A robot's forearm is an aluminium tube, 82 mm outside with a 4 mm wall, and each end needs a fitting that joins it to a neighbouring casting. The tube starts 26 mm from the joint plane, and is joined to the fitting for good. On the other side of that plane it enters a 102 mm H7 socket, 13 mm long, whose mouth is 1 mm from the plane and whose floor, on which the fitting seats, is 14 mm from it. The socket's sixteen M4 x 16 countersunk screws point inward, 7.5 mm from the plane, with their heads in a 6 mm wall under a 2 mm rubber band. A 6 mm pin at 0°, 7 mm from the plane, sets the angle. The casting is 118 mm across outside, and the fitting must not stand out beyond it. The elbow can bend the joint with 430 N m, and the arm's power and signal leads run through the middle. Make 120 a year.

I weld the tube on, but welding pulls, while an H7 socket asks for a true spigot. So I turn the fitting from 6061-T6, which welds well to the tube, and leave stock on the spigot. It is finished to 101.96 mm once both ends are on the tube.

The screws come from outside and need depth. Each reaches 10 mm into the spigot, so I tap 11.5 mm, and with the drill's run-out the hole is nearly 15 mm deep. A 20 mm thick ring keeps it blind and still leaves a bore of about 60 mm for the leads. The bending moment loads the worst screw with 4 × 430 / (16 × 0.102) = 1.05 kN.

From 118 mm at the plane the outside flares down to the tube's 82 mm, so there is no sharp step. A plug 12 mm long enters the tube with 0.3 mm of play and lines it up for the weld.

CAD program (build123d, mm):

```python
"""Forearm end."""

import math
from types import SimpleNamespace as Sizes
from build123d import *

def tan(angle):
    return math.tan(math.radians(angle))


FORE_TUBE = 82
TUBE_WALL = 4
COLLAR, BAND_T, SEAM_W = 13, 2, 14  # every seam is a collar under a rubber band, and a running gap
LARGE = Sizes(r=94, wall=6, neck_z=98, neck_x=106, parting=157, slant=20, top=185, top_slant=6, cap_edge=33, spigot=168, seam_m=5, seam_n=18)
MEDIUM = Sizes(r=76, wall=6, neck_z=101, neck_x=86, parting=152, slant=20, top=183, top_slant=4, cap_edge=16, spigot=132, seam_m=5, seam_n=16)
SMALL = Sizes(r=59, wall=5, neck_z=62, neck_x=68, parting=107, slant=20, top=155, top_slant=6, cap_edge=30, spigot=102, seam_m=4, seam_n=16)
FORE_FLARE = 26
LINK_PLUG, LINK_TAPER = 12, 8  # a link end's plug in its tube; where its bore stops narrowing
RUNNING = 0.04
SEAM_SCREW_Z = COLLAR / 2 - SEAM_W
KEY_Z = -7
KEY_PIN = (6, 12)
KEY_DEPTH = 7
OUTPUT_PROUD, BACK_WALL, BEARING_W, BRAKE_H, ENCODER_H = 4, 10, 7, 17, 6
BEARING_PROUD = 1
INPUT_THREAD = 4.5
CARRIER_WEB = 5
WEB_Z = BRAKE_H + 1 + ENCODER_H
CARRIER_H = WEB_Z + CARRIER_WEB + ENCODER_H
BOARD_GAP = 3
LARGE.gear = Sizes(size=40, ratio=120, average=586, peak=802, d=170, flange=14, pcd=158, n=12, m=6, body=140, depth=40, out_z=30, bore=46, shaft=55,
                   out_d=118, out_pcd=88, in_d=64, in_end=48, in_pcd=55, in_m=4, grams=(5240, 1540, 660))
MEDIUM.gear = Sizes(size=32, ratio=100, average=281, peak=433, d=142, flange=11, pcd=132, n=12, m=5, body=115, depth=32.5, out_z=25, bore=36, shaft=44,
                    out_d=97, out_pcd=72, in_d=54, in_end=39.5, in_pcd=45, in_m=4, grams=(2900, 850, 360))
SMALL.gear = Sizes(size=25, ratio=80, average=113, peak=178, d=110, flange=9, pcd=102, n=12, m=4, body=90, depth=27.5, out_z=21, bore=29, shaft=35,
                   out_d=76, out_pcd=57, in_d=42, in_end=33.5, in_pcd=35.5, in_m=3, grams=(1400, 420, 200))
LARGE.motor = Sizes(d=130, stack=30, ends=6.5, clear=2, gap_d=98, bore=82, torque=7.2, rpm=2400, lead_r=55, grams=(1380, 450))
MEDIUM.motor = Sizes(d=100, stack=25, ends=6, clear=2, gap_d=75, bore=62, torque=3.9, rpm=3000, lead_r=43.5, grams=(730, 240))
SMALL.motor = Sizes(d=70, stack=18, ends=4.5, clear=7, gap_d=50, bore=40, torque=1.25, rpm=3000, lead_r=29.5, grams=(260, 90))
LARGE.brake, MEDIUM.brake, SMALL.brake = Sizes(d=84, pcd=76, nm=6, grams=480), Sizes(d=78, pcd=68, nm=3.2, grams=390), Sizes(d=52, pcd=44, nm=1.3, grams=170)
LARGE.tail = MEDIUM.tail = Sizes(name="large", journal=30, flats=28, bore=25, bearing=42, tube=24, tube_wall=3, steady=(20, 27), encoder=44, notch=24,
                                 carrier=108, pilot=87, window=56, well=54, post_pcd=98, board=112, plug_r=22, inlet=(-4, -34), drop=63.5, core=4, phase=4,
                                 washer=Sizes(d=41.6, bore=35, t=0.5, free=4, fitted=2, newtons=75, grams=1.6))
SMALL.tail = Sizes(name="small", journal=20, flats=19, bore=17, bearing=32, tube=16, tube_wall=2, steady=(15, 21), encoder=32, notch=16,
                   carrier=78, pilot=55, window=36, well=40, post_pcd=67, board=84, plug_r=15.5, inlet=(-2, -23), drop=47.9, core=3, phase=2.4,
                   washer=Sizes(d=31.6, bore=26.4, t=0.4, free=3, fitted=1.6, newtons=50, grams=0.7))
LARGE.name, LARGE.cup_flange, LARGE.cup_wall, LARGE.gear_screw, LARGE.out_screw, LARGE.in_screw, LARGE.seam_screw = "40", 6, 3, 30, 20, 12, 20
MEDIUM.name, MEDIUM.cup_flange, MEDIUM.cup_wall, MEDIUM.gear_screw, MEDIUM.out_screw, MEDIUM.in_screw, MEDIUM.seam_screw = "32", 5, 3, 25, 20, 12, 20
SMALL.name, SMALL.cup_flange, SMALL.cup_wall, SMALL.gear_screw, SMALL.out_screw, SMALL.in_screw, SMALL.seam_screw = "25", 4, 2, 20, 16, 8, 16
for size in (LARGE, MEDIUM, SMALL):  # levels above the housing's mouth
    size.seat = size.gear.out_z - OUTPUT_PROUD
    size.ledge = size.seat + size.cup_flange
    size.web = size.in_screw + 0.5 - INPUT_THREAD  # of the motor shaft, under the heads of its screws
    size.stack_z = size.seat + size.gear.depth + size.motor.clear + size.motor.ends
    size.stack_end = size.stack_z + size.motor.stack
    size.bearing_z = size.stack_end + size.motor.ends + 2
    size.race_z = size.bearing_z - BEARING_PROUD
    size.shim_z = size.race_z + BEARING_W + size.tail.washer.fitted
    size.back = size.bearing_z + BACK_WALL
    size.plate_z = size.back + WEB_Z
    size.tube_end = size.back + CARRIER_H
    size.board_z = size.tube_end + BOARD_GAP
    size.out_thread = size.out_screw + OUTPUT_PROUD - SEAM_W + 1
CUT = Mode.SUBTRACT
PITCH = {3: 0.5, 4: 0.7, 5: 0.8, 6: 1, 8: 1.25, 10: 1.5, 12: 1.75}  # ISO 261


def radial(r, angle, z):
    """A place on a barrel, with its z pointing outward."""
    return Rot(0, 0, angle) * Pos(r, 0, z) * Rot(0, 90, 0)


def outline(corners):
    """A face through corners (x, y) or (x, y, radius)."""
    with BuildSketch(mode=Mode.PRIVATE) as sketch:
        Polygon(*[c[:2] for c in corners], align=None)
        for c in corners:
            if len(c) > 2:
                fillet(sketch.vertices().sort_by_distance((c[0], c[1], 0))[0], c[2])
    face = sketch.face()
    return face if face.normal_at().Z > 0 else -face


def turned(corners):
    """A half section (radius, z) revolved about z."""
    with BuildPart(mode=Mode.PRIVATE) as part:
        revolve(Plane.XZ * outline(corners), Axis.Z)
    return part.part


def at_places(shape, places):
    return [(p if isinstance(p, Location) else Pos(*p)) * shape for p in places]


def tapped(places, m, depth):
    """Blind tapped holes: the thread, then the tap drill three pitches deeper and its point."""
    core, floor = (m - PITCH[m]) / 2, -depth - 3 * PITCH[m]
    return at_places(turned([(0, 0.5), (m / 2, 0.5), (m / 2, -depth), (core, -depth), (core, floor), (0, floor - core * tan(31))]), places)


def jig_reamed(places, d, depth):
    """Blind H7 holes, reamed to the drill's point."""
    return at_places(turned([(0, 0), (d / 2, 0), (d / 2, -depth), (0, -depth - d / 2 * tan(31))]), places)


def flare(s, tube, length):
    """The trumpet from a seam to a link's tube, as (radius, z)."""
    step = s.r - tube / 2
    return [(s.r - 0.5, 0), (s.r, 0.5), (s.r, 0.27 * length, 0.28 * length), (s.r - step, 0.72 * length, 0.35 * length), (tube / 2, length)]


def seam_places(s, r):
    """The radial screws of a seam, at radius r."""
    return [radial(r, (k + 0.5) * 360 / s.seam_n, SEAM_SCREW_Z) for k in range(s.seam_n)]


def seam_threads(s):
    """The tapped holes of a spigot, and the seat of its key pin."""
    r = (s.spigot - RUNNING) / 2
    return tapped(seam_places(s, r), s.seam_m, s.seam_screw - (s.r - BAND_T - s.spigot / 2) + 1.5) + jig_reamed([radial(r, 0, KEY_Z)], KEY_PIN[0], KEY_DEPTH)


def link_end_section(s, tube, length, stock=0):
    """stock: what stays on the spigot and its end until the link is welded."""
    spigot, plug, end = (s.spigot - RUNNING) / 2, tube / 2 - TUBE_WALL - 0.15, -SEAM_W - stock
    inner, r = min(plug - 4, spigot - 21), spigot + stock
    return [(spigot - 20, 1 - SEAM_W), (spigot - 20, end), (r - 0.5, end), (r, end + 0.5), (r, 0), *flare(s, tube, length), (plug, length),
            (plug, length + LINK_PLUG - 1), (plug - 1, length + LINK_PLUG), (inner, length + LINK_PLUG), (inner, LINK_TAPER)]


s = SMALL
tube = FORE_TUBE
length = FORE_FLARE

with BuildPart(mode=Mode.PRIVATE) as end:
    add(turned(link_end_section(s, tube, length)))
    add(seam_threads(s), mode=CUT)

result = end.part
```
